Wanted: a wheel that rolls on the sloping flange of an I-beam and carries a quarter of a 3,000 kg trolley load. Distances run along its axle from the frame's inner face.
- The flange lies parallel to the axle, 52 mm from its centre. At worst its root radius begins at 39 mm.
- The beam's web comes as near as 47 mm beside the flange, and 50 mm at a radius of 27 mm.
- Two taper roller bearings have cups 47 mm in diameter and 11.5 mm wide, backs at 21 and 27.5 mm. The cups turn with the wheel.
- A 47 mm lip seal sits at 1 to 5 mm, a 47 × 4 mm cap at 44 to 48 mm.
- A drive-in grease nipple, 5 mm shank, must be reached over the frame, whose edge is 24 mm above the axle, and must feed both bearings.
- Load: 7.4 kN, 11 kN at proof.
- Gritty air; 1,200 a year.

A stepped disc with a hub suits sand casting, and ductile iron takes shocks that could crack grey iron. It is cast solid and then bored.

The tread is 104 mm in diameter and runs from 21 to 44 mm. Its last 5 mm fall away by 2 mm to clear the root radius. That leaves 17 mm of flat after the edge chamfer, which presses on the flange with about 520 MPa. A nose tapering at 45 degrees reaches 48 mm to hold the cap, and stays clear of the web.

Both cups press against a 6.5 mm rib. Their seats are bored to 46.98 mm, because a cup that turns under its load must sit tight. The same bores run on to hold seal and cap.

On the frame's side the hub is 65 mm in diameter. The grease port enters there at 45 degrees, so a gun reaches it over the frame. Its 2 mm way comes out in the rib, between the bearings, and leaves both seats whole.

The part in build123d (millimetres):

```python
"""Wheel."""

from build123d import *

EDGE = 0.5  # small chamfers and radii
TREAD_D, TREAD_W, TREAD_EDGE = 104, 23, 1
RELIEF_W, RELIEF_DEEP = 5, 2  # the tread's web side clears the beam's root radius over the whole side play
HUB_D, HUB_FROM, HUB_TO, HUB_R = 65, 1, 21, 2
NOSE_D, NOSE_H = 55, 4  # a 45 degree rise on the web side holds the cover
TREAD_TO = HUB_TO + TREAD_W
WHEEL_TO = TREAD_TO + NOSE_H
BEARING_D = 47
BEARING_T = 15
SEAT_D = BEARING_D - 0.02
SHOULDER_T = 6
RIB_D, RIB_W = 42, 6.5  # between the cups
RIB_FROM = SHOULDER_T + BEARING_T
RIB_TO = RIB_FROM + RIB_W
PORT_AT = 14
PORT_LEAN = 45
PORT_SPOT, PORT_SPOT_DEEP = 7, 3.6
PORT_D, PORT_DEEP, PORT_WAY, PORT_WAY_DEEP = 5, 7.6, 2, 18
UP = (Align.CENTER, Align.CENTER, Align.MIN)
DOWN = (Align.CENTER, Align.CENTER, Align.MAX)
PORT = Pos(HUB_D / 2, 0, PORT_AT) * Rot(0, 90 + PORT_LEAN, 0)

with BuildPart() as wheel:
    with BuildSketch(Plane.XZ) as section:
        Polygon((0, HUB_FROM), (HUB_D / 2, HUB_FROM), (HUB_D / 2, HUB_TO), (TREAD_D / 2, HUB_TO), (TREAD_D / 2, TREAD_TO - RELIEF_W),
                (TREAD_D / 2 - RELIEF_DEEP, TREAD_TO), (NOSE_D / 2 + NOSE_H, TREAD_TO), (NOSE_D / 2, WHEEL_TO), (0, WHEEL_TO), align=None)
        chamfer(section.vertices().sort_by_distance((TREAD_D / 2, HUB_TO))[0], TREAD_EDGE)
        chamfer(section.vertices().sort_by_distance((HUB_D / 2, HUB_FROM))[0], EDGE)
        fillet(section.vertices().sort_by_distance((HUB_D / 2, HUB_TO))[0], HUB_R)
    revolve(axis=Axis.Z)
    for d, start, end in ((SEAT_D, HUB_FROM, RIB_FROM), (RIB_D, RIB_FROM, RIB_TO), (SEAT_D, RIB_TO, WHEEL_TO)):
        with Locations((0, 0, start)):
            Cylinder(d / 2, end - start, align=UP, mode=Mode.SUBTRACT)
    seat_edges = wheel.edges().filter_by(GeomType.CIRCLE).filter_by(lambda e: abs(e.radius - SEAT_D / 2) < 0.01).sort_by(Axis.Z)
    chamfer([seat_edges[0], seat_edges[-1]], EDGE)  # lead-ins for cups, seal and cover
    with Locations(PORT):
        Cylinder(PORT_SPOT / 2, 2 * PORT_SPOT_DEEP, mode=Mode.SUBTRACT)
        Cylinder(PORT_D / 2, PORT_DEEP, align=DOWN, mode=Mode.SUBTRACT)
        Cylinder(PORT_WAY / 2, PORT_WAY_DEEP, align=DOWN, mode=Mode.SUBTRACT)

result = wheel.part
```
